The folding legs of a bed must turn freely on a bolt that is itself fully tightened. This small part makes that possible; two per bed, 2,000 a year.

Start from the outer face of the steel lug that carries the leg. First comes a nylon washer, 3 mm thick with a 17 mm bore, then the leg, a 25 mm round tube with 16.5 mm cross holes through both walls. Outside it is a steel washer, 20 mm across, under the head of an M10 bolt that runs through everything to a locknut behind the lug.

With two people on one corner of the bed, the leg presses on this part with about 3,200 N at the tube's middle. It turns half a revolution or so twice a day, by hand, in a dry room.

The bolt has to clamp something other than the leg, so a rigid sleeve takes its force between lug and outer washer. It is 29 mm long: 3 for the nylon washer, 25 for the tube and 1 mm of play, which keeps the leg free however hard the bolt is tightened.

The outside is 16 mm, half a millimetre under the leg's holes, and the bore is 10.5 for the M10 bolt. That leaves a 2.75 mm wall. The load acts 15.5 mm from the lug and gives about 50 N·m. Bending alone puts about 150 MPa in the sleeve, and the bolt's clamping adds to that on one side. So I use S355, and the joint is to be load tested.

It is turned from bar, tumbled and zinc plated. One end has a 0.3 mm chamfer to lead it into the leg.

The model, in FreeCAD:

```python
"""Leg sleeve."""

import FreeCAD as App
import Part
from FreeCAD import Vector

LEG_D = 25
LEG_WASHER = 3
SLEEVE_D, SLEEVE_BORE, SLEEVE_L = 16, 10.5, LEG_WASHER + LEG_D + 1  # the M10 bolt clamps the sleeve, and the leg turns on it

body = Part.makeCylinder(SLEEVE_D / 2, SLEEVE_L)
top_rim = [e for e in body.Edges if e.BoundBox.ZMin > SLEEVE_L / 2]
body = body.makeChamfer(0.3, top_rim)

bore = Part.makeCylinder(SLEEVE_BORE / 2, SLEEVE_L + 2, Vector(0, 0, -1))
result = body.cut(bore)

Part.show(result)
```
